Something has to hold a plastic tank down on the deck of a vibrating machine. The tank is 380 mm long and 480 mm high, and weighs up to 35 kg full. Stops on the deck already keep it from sliding across.

Datum: the deck, under the middle of the tank's length, but 32 mm from the middle of its width toward the outer side, where the strap clears the filler. Two M8 threads lie in line with the tank's length, 213.5 mm either way from the middle. A 10 mm foam strip, 25 mm wide and 200 mm long, goes on top of the tank, midway between the threads, and should be squeezed by about 30%. Thin foam pads take up the play at the ends.

Assume that rough ground throws the tank upward at 3 g. There is damp, and some spilt oil or diesel. 800 a year.

A flat bar bent over the tank does the job with two screws and a rib along its top. It is mild steel, 25.4 × 3 mm, zinc-plated against damp. At 800 a year four bends in a simple fixture are cheaper than a stamping tool.

The throw gives 35 × 9.81 × 3 = 1,030 N, or 515 N a leg. Tension is only 7 MPa. The feet are bent as well: from the leg's middle to the edge of the screw's head is 14 mm, and 515 N × 14 mm on a 3 mm foot gives 189 MPa, under the 235 MPa at which the steel yields.

A flat top alone would be too weak. The foam pushes on its middle 200 mm, and the legs' middles are 386 mm apart: 515 N × (193 − 50) mm gives 1,930 MPa in the flat 3 mm bar, and still over 1,000 MPa if the bends help. It would bow and let the tank jump. So a rib runs along the top: a 20 × 5 mm flat, 370 mm long, welded on edge before plating. That brings the stress down to about 120 MPa.

The inside is 487 mm high, so the foam is squeezed from 10 to 7 mm and holds the tank without denting it. Each leg stands 1.5 mm off the tank, which lets the strap go on by hand. The bends have 5 mm inside radius, and the feet have 9 mm holes.

The model, in FreeCAD:

```python
"""Tank strap."""

import math
import FreeCAD as App
import Part
from FreeCAD import Vector

CLEAR = {3: 3.4, 4: 4.5, 5: 5.5, 6: 6.6, 8: 9, 10: 11, 12: 13.5, 16: 17.5, 20: 22}
TANK_SIZE = (190, 380, 480)
STRAP_WIDE, STRAP_THICK, STRAP_FOOT, STRAP_RADIUS = 25.4, 3, 30, 5
STRAP_RIB = (5, 20)  # thickness and height; it is welded on edge along the top
STOW_PLAY = 1.5
FOAM_GAP = 7


def outline(points, y):
    """A face at y through (x, z) or (x, z, corner radius) points; rounded corners are right angles."""
    places = [Vector(p[0], y, p[1]) for p in points]
    corners = []
    for k, (point, place) in enumerate(zip(points, places)):
        radius = point[2] if len(point) == 3 else 0
        back = (places[k - 1] - place).normalize()
        ahead = (places[(k + 1) % len(places)] - place).normalize()
        middle = place + (back + ahead) * (radius * (1 - math.sqrt(0.5)))
        corners.append((radius, place + back * radius, middle, place + ahead * radius))
    edges = []
    for k, (radius, start, middle, end) in enumerate(corners):
        edges.append(Part.LineSegment(corners[k - 1][3], start).toShape())
        if radius:
            edges.append(Part.Arc(start, middle, end).toShape())
    return Part.Face(Part.Wire(edges))


def strap_screws(span):
    return [(way * (span / 2 + STOW_PLAY + STRAP_THICK + STRAP_FOOT - 11), 0) for way in (1, -1)]


def strap_section(span, high):
    """The points around the section of the bent strip."""
    x, top = span / 2 + STOW_PLAY, high + FOAM_GAP
    side, end = x + STRAP_THICK, x + STRAP_THICK + STRAP_FOOT
    inner, outer = STRAP_RADIUS, STRAP_RADIUS + STRAP_THICK
    return [
        (-end, 0),
        (-x, 0, outer),
        (-x, top, inner),
        (x, top, inner),
        (x, 0, outer),
        (end, 0),
        (end, STRAP_THICK),
        (side, STRAP_THICK, inner),
        (side, top + STRAP_THICK, outer),
        (-side, top + STRAP_THICK, outer),
        (-side, STRAP_THICK, inner),
        (-end, STRAP_THICK),
    ]


def make_strap(span, high):
    strap = outline(strap_section(span, high), -STRAP_WIDE / 2).extrude(Vector(0, STRAP_WIDE, 0))
    length = span - 2 * STRAP_RADIUS
    thick, height = STRAP_RIB
    rib = Part.makeBox(length, thick, height, Vector(-length / 2, -thick / 2, high + FOAM_GAP + STRAP_THICK))
    strap = strap.fuse(rib)
    for x, y in strap_screws(span):
        strap = strap.cut(Part.makeCylinder(CLEAR[8] / 2, STRAP_THICK + 2, Vector(x, y, -1)))
    return strap.removeSplitter()


result = make_strap(*TANK_SIZE[1:])
Part.show(result)
```
